One million servos a year each need a shaft that ties the output gear to an angle sensor, guides the output's lower end and lets another gear idle on it. Heights are from the upper face of a 1.0 mm plastic deck with a 1.25 mm hole: the sensor's 1.20 mm bore lies from -1.1 to -4.5 mm with a key 0.31 mm from the axis, the idling gear's 1.25 mm bore from 1.15 to 4.80 mm, and the output gear's blind 1.18 mm bore from 4.85 to 8.35 mm, with a key 0.34 mm from the axis on the same side above 6.25 mm. The deck's hole is countersunk to 1.45 mm at its upper end and the idling gear's bore to 1.55 mm at its lower end, and each key starts with a 0.5 mm ramp. At stall the shaft bends with about 92 N mm just under the output gear and passes 15 N of thrust to the deck, while a neighbouring wheel sweeps to 1.18 mm from the axis between 0.25 and 0.95 mm.

The bores fix a 1.2 mm diameter, so bending decides the material: 92/0.17 = 540 MPa. Stainless 420 hardened to 50 HRC yields at about 1,350 MPa and leaves room for the higher stress where a flat begins.

Thrust needs a shoulder on the deck, and the idling gear needs a rest. One collar does both: 2.0 mm across, to pass the neighbouring wheel, and 1.10 mm high, which leaves the gear 0.05 mm of float below. At a million a year it is upset from wire, since turning would cut most of a 2 mm bar away.

The shaft is 12.65 mm long, and its upper end bears on the floor of the output gear's bore. Two flats, 0.35 mm from the axis and on the same side, set the gear's angle to the sensor's. They are ground in one holding so that they stay in line. Journals, collar and upper end are ground too, because heading does not hold these fits. Both ends have 0.2 mm chamfers for pressing in.

The part in build123d (millimetres):

```python
"""Sensor shaft. Axle of the second gear, which idles on it, and lower journal of the output, with which it turns. Its collar is on the deck at z = 0.
One flat keys it to the output gear, the other to the potentiometer."""

from build123d import *

FLOAT = 0.05
FIRST_FACE = 0.7
SECOND_FACE = 1.1
THIRD_FACE = 2.2
WHEEL_GAP = 0.2
FIRST_Z = 0.25
SECOND_Z = FIRST_Z + FIRST_FACE + WHEEL_GAP
THIRD_Z = SECOND_Z + SECOND_FACE + WHEEL_GAP
OUTPUT_Z = THIRD_Z + THIRD_FACE + WHEEL_GAP
SHAFT_D = 1.2  # but plastic this thin yields under the rated torque: a hardened steel axle
SHAFT_SUNK, SHAFT_GRIP = 4.3, 3.5  # its lengths under the deck's face and in the output gear
SHAFT_TOP = OUTPUT_Z + SHAFT_GRIP
COLLAR_D, COLLAR_H, COLLAR_R = 2.0, SECOND_Z - FLOAT, 0.1  # stands on the deck and takes the output's thrust
SHAFT_FLAT, LOWER_FLAT_L, UPPER_FLAT_L, SHAFT_POINT = 0.35, 3.2, 2.2, 0.2  # flats: from the axis
UP = (Align.CENTER, Align.CENTER, Align.MIN)

with BuildPart() as shaft:
    with Locations((0, 0, -SHAFT_SUNK)):
        Cylinder(SHAFT_D / 2, SHAFT_SUNK + SHAFT_TOP, align=UP)
    chamfer(shaft.edges().filter_by(GeomType.CIRCLE), SHAFT_POINT)
    Cylinder(COLLAR_D / 2, COLLAR_H, align=UP)
    fillet(shaft.edges().filter_by(GeomType.CIRCLE).filter_by_position(Axis.Z, -FLOAT, SECOND_Z), COLLAR_R)
    for start, length in ((-SHAFT_SUNK, LOWER_FLAT_L), (SHAFT_TOP - UPPER_FLAT_L, UPPER_FLAT_L)):
        with Locations((SHAFT_FLAT, 0, start)):
            Box(SHAFT_D, SHAFT_D, length, align=(Align.MIN, Align.CENTER, Align.MIN), mode=Mode.SUBTRACT)

result = shaft.part
```
